- One-time seal for a small door on an energy meter. Pushed in by hand without tools; removing it must destroy it visibly.
- Datum: outer face of the door's tab, on the centre line; depths go inward.
- The tab has an eye 6.5 mm wide and 2.7 mm high.
- Behind it, from 2.8 to 5.8 mm deep, stands a fixed staple. It has two windows, one each side of a central rib, from 1.4 to 3.15 mm off the centre line and 2.7 mm high.
- The tab is cut right across to clear the staple. This leaves a slit 0.6 mm wide in front of the staple and another behind it, both open at the tab's sides. Behind the rear slit, the door's cheeks leave 3.55 mm to each side.
- Outside, 2 mm is free before the case's outline; the tab is 9.4 mm wide.
- 50,000 a year, plus replacements.

Two springy legs pass through the eye and windows, and their barbs catch behind the staple. They are meant to be out of reach there, so that the only way out is to twist off the head. The effort that takes is to be tested.

A tab with open sides misses this. The barbs' crests lie in the 0.6 mm slit behind the staple, where a thin blade from each side can press them in by the 0.35 mm that frees them, and the seal comes out whole. The front slit lays the legs open in the same way. The door's designer is therefore asked for a wall on each side of the tab to close both slits: 1.2 mm thick, its inner face 5.2 mm off the centre line, from 0.8 to 7.8 mm deep and as high as the tab, whose top and cheeks run out to meet it. There the tab becomes 2 x (5.2 + 1.2) = 12.8 mm wide, and clears the staple's ends by 0.5 mm. Walls on the cover would leave a gap beside the tab, open from the front, where a thin, slightly bent blade still reaches the barbs.

The seal fits the walled tab unchanged, and mustn't be used without the walls. They stiffen the cheeks, which also click the door shut, so the door's closing force is to be checked. Whether a bent wire can still be worked in from below or behind is to be tested.

ABS is springy enough for one insertion and is moulded here in red, parted through both legs. Each leg is 1.1 mm thick and 2.4 mm wide, with its outer face 3.1 mm off centre. The 0.4 mm barb bends it inward by 0.35 mm; there is 0.6 mm beside the rib. Over 5.9 mm of leg the strain is 1.5 x 1.1 x 0.35 / 5.9² = 1.7%.

The 9 mm head covers the eye and, at 1.5 mm thick, stays inside the case's outline.

The part in OpenSCAD (millimetres):

```openscad
// Door seal. One-way plug along x, through the door's tab and the cover's staple. To open the door, the head is twisted off its legs.
// x runs outward from the meter's middle: the tab's outer face is at TAB_END, and the staple lies between the two values of STAPLE.

$fn = 96;

RIB_DRAFT = 0.5;
TAB_END = 83;
STAPLE = [77.2, 80.2];
PLUG_D = 9;  // the door seal's head
PLUG_T = 1.5;
PLUG_LEG = [2, 3.1, 2.4];  // its legs: inner and outer face, width
PLUG_BARB = 0.4;

inner = PLUG_LEG[0];
outer = PLUG_LEG[1];
width = PLUG_LEG[2];
back = TAB_END + 0.05;
catch = STAPLE[0];

// A round head, its two faces drafted away from the middle plane.
module head() {
    inset = PLUG_D * tan(RIB_DRAFT);
    intersection() {
        rotate([90, 0, 0])
            linear_extrude(2 * PLUG_D, center = true)
                polygon([
                    [back, 0],
                    [back + inset, -PLUG_D],
                    [back + PLUG_T - inset, -PLUG_D],
                    [back + PLUG_T, 0],
                    [back + PLUG_T - inset, PLUG_D],
                    [back + inset, PLUG_D]
                ]);
        translate([back - 1, 0, 0])
            rotate([0, 90, 0])
                cylinder(d = PLUG_D, h = PLUG_T + 2);
    }
}

// leg and barb
module leg() {
    linear_extrude(width, center = true)
        polygon([
            [back + 0.1, inner],
            [back + 0.1, outer],
            [catch, outer],
            [catch, outer + PLUG_BARB],
            [catch - 0.2, outer + PLUG_BARB],
            [catch - 1.3, outer - 0.1],
            [catch - 1.3, inner]
        ]);
}

union() {
    head();
    leg();
    mirror([0, 1, 0]) leg();
}
```
